- Job: keep the rims of two thin shell halves in line along one flank of a drone body. The upper half must still lift off for service.
- Datum: the body's centre plane and the level of the seam.
- The shell's inner face is 156.4 mm from the centre plane at the seam. It lies about 1 mm further in at 10 mm above or below, and is flat along the body to within 0.2 mm.
- The seam gap is 0.3 mm and the shell wall 1.6 mm.
- Arm bulges leave about 120 mm of smooth flank, centred.
- During fitting, the lower half rises past a frame plate whose edge is 148 mm from the centre plane.
- Only air loads and handling. Rain, up to 40 °C outside.
- 80 a year.

The strip has to follow a curved wall, and 80 a year would not pay for a mould. I print it in PA12 powder straight from the shell's inner surface, set back 0.05 mm for glue.

It is bonded to the lower half. The upper half slips over the free edge, so it can still be lifted off.

The strip is 110 mm long, which stays on the smooth flank between the bulges. It is 20 mm high and laps each half by 10 mm. Its thickness is 1.6 mm, the same as the wall. The inner face then stays more than 5 mm outside the frame plate's edge as the shell is fitted.

The model, in build123d:

```python
"""Side strip."""

import math
from build123d import *

SHELL_WALL = 1.6
HULL = [(-76, 141, 173, 34), (-74, 144.5, 176.5, 37), (-68, 147, 180, 40), (-55, 149, 183, 43), (-42, 151, 194, 54), (-30, 153.5, 215, 76),
        (-16, 156, 230, 96), (0, 158, 235, 104), (16, 156, 229, 98), (32, 154, 214, 80), (48, 152, 194, 56), (62, 150, 180, 42),
        (76, 148, 175, 37), (83, 146, 173, 35), (86, 141, 168, 30)]  # height over the arms, half width, half length, corner
CONE_TIP = 293
STRIP_T, STRIP_LAP, STRIP_L, STRIP_GLUE = 1.6, 10, 110, 0.05
CUT = Mode.SUBTRACT


def circle_of(count, pcd, start=0):
    return [(pcd / 2 * math.cos(math.radians(start + 360 * k / count)), pcd / 2 * math.sin(math.radians(start + 360 * k / count))) for k in range(count)]


def block(x, y, z, r=0, along=Axis.Z, mode=Mode.ADD):
    """A block between the limits x, y and z, with the edges along one axis rounded."""
    solid = Solid.make_box(x[1] - x[0], y[1] - y[0], z[1] - z[0], Plane((x[0], y[0], z[0])))
    add(solid.fillet(r, solid.edges().filter_by(along)) if r else solid, mode=mode)


def ring_of(z, half_width, front, rear, corner):
    """Points round a level section of a moulded body, as full as a rectangle with this corner radius."""
    half_length = (rear - front) / 2
    power = math.log(2) / -math.log(1 - (1 - math.sqrt(0.5)) * corner / math.sqrt(half_width * half_length))
    swell = lambda x, y: (abs(x) ** power + abs(y) ** power) ** (-1 / power)
    return [Vector(half_width * x * swell(x, y), front + half_length * (1 + y * swell(x, y)), z) for y, x in circle_of(48, 2)]


def sections(rows, wall=0):
    """The smooth sections of a moulded body, or with a wall those of the room inside it."""
    rings, last, faces = [ring_of(*row) for row in rows], len(rows) - 1, []
    for k, ring in enumerate(rings):
        below, above = rings[max(k - 1, 0)], rings[min(k + 1, last)]
        normals = [(above[n] - below[n]).cross(ring[(n + 1) % 48] - ring[n - 1]).normalized() for n in range(48)]
        drop = {0: -wall, last: wall}.get(k, wall * sum(n.Z for n in normals) / 48)
        points = [p - Vector(n.X, n.Y) * (wall - drop * n.Z) / (1 - n.Z ** 2) - Vector(0, 0, drop) for p, n in zip(ring, normals)]
        faces.append(Face(Wire([Edge.make_spline(points, periodic=True, parameters=list(range(49)))])))
    return faces


def hull_sections(wall):
    return sections([(z, a, -b, b, r) for z, a, b, r in HULL], wall)


x = (STRIP_L, CONE_TIP)
y = (-STRIP_L / 2, STRIP_L / 2)

with BuildPart() as strip:
    loft(hull_sections(SHELL_WALL + STRIP_GLUE))
    block(x, y, (-STRIP_LAP, STRIP_LAP), mode=Mode.INTERSECT)
    loft(hull_sections(SHELL_WALL + STRIP_GLUE + STRIP_T), mode=CUT)

result = strip.part
```
